- Carries four circuit boards under a walking robot's body, and comes off downward with them.
- Datum: body centre.
- Above it: a deck with a 182 mm round opening and M3 threads at radius 96.5, every 60 degrees from x.
- Boards, centre and M3 hole pattern: (43, 0), 44 x 104; (-8, -18), 40 x 58; (-8, 49), 40 x 58; (-8, -67), 40 x 22 mm. Their undersides lie 6 mm above the tray's lower face.
- A strapped battery, 36 x 104 mm, passes through at (-53, 0). Its door, 46 x 134 mm, closes from below with M3 screws at (-53, ±60).
- Servo screws at radius 97, 6.5 mm either side of 30, 90, 150 degrees and so on, must stay reachable from below.
- Hip plates turn about the servo axes at radius 118 and reach up to 12.7 mm from them toward the body's centre.
- Load: boards and battery, under 0.5 kg. Sand below.
- Two a year.

The load is small and the hole pattern is everything, so I use a laser-cut disc of 1.5 mm 5052-H32, anodised. At 204 mm across it overlaps the deck's opening by 11 mm, and its edge stays at least 3.3 mm clear of the hip plates.

Six notches, 20 mm wide, bite into the edge at the servo screws. A screwdriver reaches them with the tray in place.

The battery's window is 38 x 107 mm, which leaves 1 mm a side beside the straps. The sheet is too thin to tap for M3. So the sixteen board holes are 4.2 mm for self-clinching standoffs, and the two door holes take clinch nuts. The laser leaves these holes a little rough for clinching, so they are reamed. Between the window and the nearest standoffs, 3.9 mm of metal remains.

CAD program (CadQuery, mm):

```python
"""Tray. x and y count from the body centre; z = 0 is the tray's lower face, 18.5 mm below that centre, and z points up."""

import cadquery as cq

M3_CLEAR = 3.4
CORNERS, SIDES = range(30, 390, 60), range(0, 360, 60)
BATTERY_AT = (-53, 0)
TRAY_D = 204
TRAY_T = 1.5
TRAY_SCREW_AT = 96.5
TRAY_NOTCH = (17, 20)
DOOR_WINDOW = (38, 107)
DOOR_SCREW_Y = 60
CLINCH_D = 4.2
BOARD_EDGE = 4
STANDOFF_D = 4.2
BOARDS = {
    "Servo board": ((43, 0), (52, 112)),
    "Controller board": ((-8, -18), (48, 66)),
    "Wheel board": ((-8, 49), (48, 66)),
    "Regulator board": ((-8, -67), (48, 30)),
}


def board_holes(name):
    _, (wide, long) = BOARDS[name]
    return [(i * (wide / 2 - BOARD_EDGE), j * (long / 2 - BOARD_EDGE)) for i in (-1, 1) for j in (-1, 1)]


def standoff_holes():
    return [(at[0] + x, at[1] + y) for name, (at, _) in BOARDS.items() for x, y in board_holes(name)]


def door_screw_holes():
    return [(BATTERY_AT[0], y) for y in (-DOOR_SCREW_Y, DOOR_SCREW_Y)]


# notches over the swing servos' screws
notches = (
    cq.Workplane("XY")
    .polarArray(TRAY_D / 2, CORNERS[0], 360, len(CORNERS))
    .rect(*TRAY_NOTCH)
    .extrude(TRAY_T)
    .edges("|Z")
    .fillet(3)
)

door_window = (
    cq.Workplane("XY")
    .center(*BATTERY_AT)
    .rect(*DOOR_WINDOW)
    .extrude(TRAY_T)
    .edges("|Z")
    .fillet(2)
)

tray = (
    cq.Workplane("XY")
    .circle(TRAY_D / 2)
    .polarArray(TRAY_SCREW_AT, SIDES[0], 360, len(SIDES))
    .circle(M3_CLEAR / 2)
    .pushPoints(standoff_holes())
    .circle(STANDOFF_D / 2)
    .pushPoints(door_screw_holes())
    .circle(CLINCH_D / 2)
    .extrude(TRAY_T)
    .cut(notches)
    .cut(door_window)
)

result = tray
```
